This wheel takes the drive straight from a servo's motor, where most of the gear noise starts. It turns at about 3,950 rpm and carries 0.018 N·m at stall, in light grease, and gets warm.

Heights are in mm from the fixed thrust face below it.

- Motor pinion: brass, module 0.3, 12 teeth, 20°, shift +0.3, teeth already thinned by 0.04 mm, at 9.0 mm centres, from -0.3 to 1.5. Ratio 4:1.
- The wheel is fixed on a steel pinion of 11 teeth, module 0.3, shift +0.4. At the wheel's seat, from 0.05 to 1.25, its teeth are turned down to 3.7 mm across.
- Another wheel turns above, from 1.7 up.
- Nothing may reach beyond 7.6 mm radius.
- We use 50,000 a year.

The load is small: 0.018 N·m / 7.2 mm = 2.5 N, or about 20 MPa at the root of a 1.2 mm face. Acetal carries that, runs quietly against brass, and is moulded complete with its teeth, so nothing is left to cut.

A 4:1 ratio gives 48 teeth. Their shift of -0.3 balances the pinion's and keeps the 9.0 mm centres. The tips are 14.8 mm across, inside the 7.6 mm radius. These teeth are thinned by only 0.02 mm; the pinion supplies the rest of the room for warm growth.

The hole repeats the steel pinion's tooth form and is 0.03 mm tight over the tips. Its eleven teeth take 11 N on about 5 mm² of flank, roughly 2 MPa. A round hole in acetal would creep and lose its grip.

The wheel is a flat disc, which moulds evenly and leaves 0.45 mm under the wheel above.

The model, in CadQuery:

```python
"""First wheel. Its underside is at z = 0, which is 0.05 above the thrust face."""

import math
import cadquery as cq

PRESSURE_ANGLE, BACKLASH = 20, 0.02  # each tooth is this much thin


class Gear:
    def __init__(self, module, teeth, shift, width, backlash=BACKLASH):
        self.module, self.teeth, self.shift = module, teeth, shift
        self.width, self.backlash = width, backlash


FIRST_WHEEL = Gear(0.3, 48, -0.3, 1.2)
FIRST_PINION = Gear(0.3, 11, 0.4, 3.5)
FIRST_STUB_D = 3.7
FIRST_HOLE_D = 2.9
STUB_PRESS = 0.03


def polar(r, degrees):
    return r * math.cos(math.radians(degrees)), r * math.sin(math.radians(degrees))


def tip_d(gear):
    return gear.module * (gear.teeth + 2 + 2 * gear.shift)


def root_d(gear):
    return gear.module * (gear.teeth - 2.5 + 2 * gear.shift)


def half_tooth(gear, r):
    """Half the angle that a tooth takes at radius r, in degrees."""
    a = math.radians(PRESSURE_ANGLE)
    pitch_r = gear.module * gear.teeth / 2
    thick = gear.module * (math.pi / 2 + 2 * gear.shift * math.tan(a)) - gear.backlash
    b = math.acos(min(1, pitch_r * math.cos(a) / r))
    return math.degrees(thick / (2 * pitch_r) + math.tan(a) - a - math.tan(b) + b)


def outline(teeth, flank):
    """A closed ring of teeth, with a tooth on +X; flank holds three (radius, half angle) pairs, root to tip."""
    low, high, step = flank[0][0], flank[-1][0], 360 / teeth
    tooth = [*((r, -half) for r, half in flank), (high, 0), *reversed(flank), (low, step / 2)]
    points = [polar(r, k * step + a) for k in range(teeth) for r, a in tooth]
    wire = cq.Workplane("XY").moveTo(*points[0])
    for k in range(0, len(points), 2):
        wire = wire.threePointArc(points[k + 1], points[(k + 2) % len(points)])
    return wire.close()


def toothed(gear):
    """A gear's outline, with a tooth on +X."""
    low, high = root_d(gear) / 2, tip_d(gear) / 2
    return outline(gear.teeth, [(r, half_tooth(gear, r)) for r in (low, (low + high) / 2, high)])


def stub_hole(pinion, hole_d, stub_d):
    """The outline of the toothed hole that grips a pinion's stub teeth."""
    low, high = hole_d / 2, (stub_d - STUB_PRESS) / 2
    flank = [(r, half_tooth(pinion, r) - math.degrees(STUB_PRESS / 8 / r)) for r in (low, (low + high) / 2, high)]
    return outline(pinion.teeth, flank)


result = toothed(FIRST_WHEEL).extrude(FIRST_WHEEL.width).cut(
    stub_hole(FIRST_PINION, FIRST_HOLE_D, FIRST_STUB_D).extrude(FIRST_WHEEL.width)
)
```
